The gear case of a solder wire feeder is closed by this part, which also carries the motor and one end of the feed shaft; 300 a year. Datum: the feed shaft's axis on the case's rim, y back, z up. The shaft turns in a 6 x 13 x 5 mm bearing, and a 49.6 mm gear on it runs 0.5 mm inside the rim; the shaft's end play lets it come 0.3 mm nearer. The round motor, 42 mm across, sits outside with its axis at z −32, a 22 mm pilot, and M3 threads 4.5 mm deep at ±11.5 mm both ways. The case has M3 threads at (y, z) = (−28, 34), (36, 34), (−30, −4) and (36, −24); a sheet cover lies along its front, y −35, and top, z 41, and a mounting plate along its rear, y 47. The gear's tooth force reaches 25 N.

The two axes have to stay 32 mm apart for the gears to mesh, so one piece holds both: a seat for the bearing and a 22.1 mm bore for the motor's pilot. I mill it from 6 mm 6061 and anodise it, with the bearing seat masked.

The bearing seat is 5 mm deep, which leaves a 1 mm floor. Its 10.5 mm hole lets the floor touch only the outer ring.

The motor's screws go in from the gear side, where the gear sweeps over the upper two with 0.5 mm to spare, or 0.2 mm when the shaft's end play is taken up. They are sunk 2 mm, so that button heads lie below the surface. The 4 mm left lets an M3 x 8 screw enter the motor by 4 mm.

The front, top and rear edges are straight, for the cover and the plate. Below, the outline follows the motor's 21 mm radius, so motor and lid run into each other without a ledge, and then rises at 15° to the rear.

CAD program (build123d, mm):

```python
"""Feeder lid."""

import math
from build123d import *

CLEARANCE = {2: 2.4, 3: 3.4, 4: 4.5, 5: 5.5, 6: 6.6, 8: 9}
COUNTERBORE = {2: 4.4, 3: 6.5, 4: 8, 5: 10, 6: 11}
BEARING = {623: (3, 5.2, 10, 4), 686: (6, 8.2, 13, 5), 688: (8, 10.6, 16, 5), 6805: (25, 28.8, 37, 7)}  # bore, inner ring, outside, width
PRESSED_686 = BEARING[686][2] - 0.01  # N7
NEMA_17 = dict(side=42.3, square=31, pilot=22, boss=2, shaft=5, reach=24, flat=17)
ROUND_42 = NEMA_17 | dict(square=23, side=42)  # a round stepper
LEAD_IN = 0.4
CORNER = 3.5  # the outline's inside corner
UP = (0, 0, 1)
AFT = (0, 1, 0)
LEFT = (-1, 0, 0)
RIGHT = (1, 0, 0)


def both(v, about=0):
    return about - v, about + v


def grid(us, vs):
    return [(u, v) for u in us for v in vs]


def polar(r, angle):
    return r * math.cos(math.radians(angle)), r * math.sin(math.radians(angle))


def motor_holes(nema, x=0, y=0):
    return grid(both(nema["square"] / 2, x), both(nema["square"] / 2, y))


TOOL_Y = 265
SEAT_Y = 406
WING_YS = (-54, -44)
BACK_YS = (SEAT_Y + WING_YS[0] - TOOL_Y - 10, SEAT_Y + WING_YS[0] - TOOL_Y)  # the second sets the lid's rear edge
FEEDER_AT = (-109, 40, 180)
FEED_YS = (-35, BACK_YS[1] - FEEDER_AT[1])
FEED_TOP = 41
LID_T = 6
CAN_R = ROUND_42["side"] / 2
CAN_SLOPE = 15
MODULE = 0.8
GEAR_TEETH = (20, 60)
GEAR_CENTRES = MODULE * sum(GEAR_TEETH) / 2
LID_SCREWS = [(-28, 34), (36, 34), (-30, -4), (36, -24)]
FEED_COVER_LOW = -22


def facing(way, points):
    return [Location(Plane(origin=p, z_dir=way)) for p in points]


def left(x, spots):
    return facing(LEFT, [(x, y, z) for y, z in spots])


def right(x, spots):
    return facing(RIGHT, [(x, y, z) for y, z in spots])


def outline(*corners):
    """A polygon; a third number is that corner's radius."""
    with BuildSketch() as flat:
        Polygon(*[c[:2] for c in corners], align=None)
        for u, v, radius in (c for c in corners if len(c) > 2):
            fillet(flat.vertices().sort_by_distance((u, v, 0))[0], radius)
    return flat.sketch


def slab(axis, sketch, start, end, mode=Mode.ADD):
    """Extrudes a sketch along x (drawn in y, z), y (drawn in x, z) or z (drawn in x, y)."""
    plane, way = {"x": (Plane.YZ.offset(start), RIGHT), "y": (Plane.XZ.offset(-start), AFT), "z": (Plane.XY.offset(start), UP)}[axis]
    extrude((plane.location * sketch).faces(), amount=end - start, dir=way, mode=mode)


def turned(*profile):
    """A solid of revolution about z from (diameter, z) points."""
    with BuildPart() as solid:
        with BuildSketch(Plane.XZ):
            Polygon(*[(d / 2, z) for d, z in profile], align=None)
        revolve(axis=Axis.Z)
    return solid.part


def sink(places, *profile):
    """Holes of this (diameter, depth) profile."""
    tool = turned((0, 0), *[(d, -depth) for d, depth in profile])
    with Locations(*places):
        add(tool, mode=Mode.SUBTRACT)


def drill(places, d, depth):
    sink(places, (d, 0), (d, depth), (0, depth))


def clear(places, m, depth):
    drill(places, CLEARANCE[m], depth)


def counterbore(places, m, depth, deep=None):
    deep = deep or m + 0.2
    sink(places, (COUNTERBORE[m], 0), (COUNTERBORE[m], deep), (CLEARANCE[m], deep), (CLEARANCE[m], depth), (0, depth))


def seat(places, d, depth):
    """A reamed or bored hole with its lead-in."""
    sink(places, (d + 2 * LEAD_IN, 0), (d, LEAD_IN), (d, depth), (0, depth))


def feeder_outline():
    """Round the pinion it has the motor's radius, so that body, lid and motor make one can."""
    (y0, y1), (cos, sin) = FEED_YS, polar(1, CAN_SLOPE)
    belly = [-GEAR_CENTRES - (CAN_R - y * sin) / cos for y in (-CAN_R, y1)]
    return outline((y0, FEED_TOP, 3), (y0, FEED_COVER_LOW, 3), (-CAN_R, FEED_COVER_LOW, CORNER), (-CAN_R, belly[0], CAN_R), (y1, belly[1]), (y1, FEED_TOP))


with BuildPart() as lid:
    slab("x", feeder_outline(), 0, LID_T)
    seat(left(0, [(0, 0)]), PRESSED_686, BEARING[686][3])
    drill(left(0, [(0, 0)]), 10.5, LID_T)
    seat(right(LID_T, [(0, -GEAR_CENTRES)]), ROUND_42["pilot"] + 0.1, LID_T)
    counterbore(left(0, motor_holes(ROUND_42, 0, -GEAR_CENTRES)), 3, LID_T, 2)
    clear(left(0, LID_SCREWS), 3, LID_T)

result = lid.part
```
